- The part closes the arm clamp of a racing quadcopter from below and carries the battery's strap.
- Positions are from the plate's centre, x right and y forward.
- Above it: four arms 5 mm thick. M3 button-head screws enter from below at (±12.5, ±24.5) and (±4.27, ±17.98).
- Four board screws at (±10, ±10) have their heads in the gap above this plate. A 2 mm hex key must reach them from below.
- A strap up to 20 x 2 mm lies across the upper face at y = 0 and turns down round both sides.
- The strap pulls down with up to 26 N. Each arm's root presses down with about 105 N beside its inner screw.
- Use: outdoors, hard landings.
- Quantity: 400 a year.

The strap sets the bending. With 26 N midway between inner screws 36 mm apart, the moment is 26 × 36 / 4 = 234 N mm. The waist is 24.9 mm wide and 2 mm thick, so the stress is 234 / (24.9 × 2² / 6) = 14 MPa, low for 7075-T6. The arm roots' load goes straight into the screw heads beside them.

Twelve equal 3.2 mm holes serve everything: eight pass the frame screws and four let the key through to the board screws. Lobes of 5 mm radius surround the outer screws, and hollow arcs between them take off mass. The upper outline is chamfered 0.3 mm so that it doesn't cut the strap. The plate is drilled and routed from sheet, tumbled and anodised.

CAD program (OpenSCAD, mm):

```openscad
// Bottom plate.

$fn = 96;

MOTOR_X = 70;  // a square X, 198 across the diagonal
MOTOR_Y = 70;
POST_X = 12.5;
POST_Y = 24.5;
STACK = 10;  // half of the 20 x 20 board pattern
CORNERS = [[1, -1], [1, 1], [-1, 1], [-1, -1]];  // rear right, front right, front left, rear left
ARM_ANGLE = atan2(MOTOR_Y - POST_Y, MOTOR_X - POST_X);
M3_CLEAR = 3.2;
PLATE_T = 2;
EDGE_BREAK = 0.3;  // on the upper outline, which the battery's strap passes over
ROOT_SCREW = 10.5;  // along the arm, the inner screw lies this far inside the outer one
BOTTOM_LOBE = 5;
BOTTOM_WAIST_R = 57;
BOTTOM_END_R = 14;
eps = 0.01;

function quarters(x, y) = [for (c = CORNERS) [c[0] * x, c[1] * y]];

// The centre of the hollow arc, outside an anticlockwise outline, that touches the lobes at a and b.
function hollow(a, b, radius) =
    let (
        reach = BOTTOM_LOBE + radius,
        turn = atan2(b[1] - a[1], b[0] - a[0]) - acos(norm(b - a) / (2 * reach))
    )
    a + reach * [cos(turn), sin(turn)];

POST_HOLES = quarters(POST_X, POST_Y);
STACK_HOLES = quarters(STACK, STACK);
ROOT_HOLES = quarters(POST_X - ROOT_SCREW * cos(ARM_ANGLE), POST_Y - ROOT_SCREW * sin(ARM_ANGLE));

HOLLOW_R = [BOTTOM_WAIST_R, BOTTOM_END_R, BOTTOM_WAIST_R, BOTTOM_END_R];
HOLLOWS = [for (i = [0:3]) hollow(POST_HOLES[i], POST_HOLES[(i + 1) % 4], HOLLOW_R[i])];

// A lobe of the plate, with its upper edge broken.
module lobe() {
    cylinder(r = BOTTOM_LOBE, h = PLATE_T - EDGE_BREAK);
    translate([0, 0, PLATE_T - EDGE_BREAK])
        cylinder(r1 = BOTTOM_LOBE, r2 = BOTTOM_LOBE - EDGE_BREAK, h = EDGE_BREAK);
}

// The cutter for a hollow, flared to break the upper edge.
module hollow_cutter(radius) {
    rotate_extrude($fn = 360)
        polygon([
            [0, -eps],
            [radius, -eps],
            [radius, PLATE_T - EDGE_BREAK],
            [radius + EDGE_BREAK + eps, PLATE_T + eps],
            [0, PLATE_T + eps]
        ]);
}

module blank() {
    difference() {
        // from lobe centre to hollow centre, through the points where the arcs touch
        linear_extrude(PLATE_T)
            polygon([for (i = [0:3]) each [POST_HOLES[i], HOLLOWS[i]]]);
        for (i = [0:3])
            translate(HOLLOWS[i]) hollow_cutter(HOLLOW_R[i]);
    }
    for (p = POST_HOLES)
        translate(p) lobe();
}

difference() {
    blank();
    for (p = concat(POST_HOLES, ROOT_HOLES, STACK_HOLES))  // the last four let the key reach the stack screws
        translate([p[0], p[1], -eps])
            cylinder(d = M3_CLEAR, h = PLATE_T + 2 * eps);
}
```
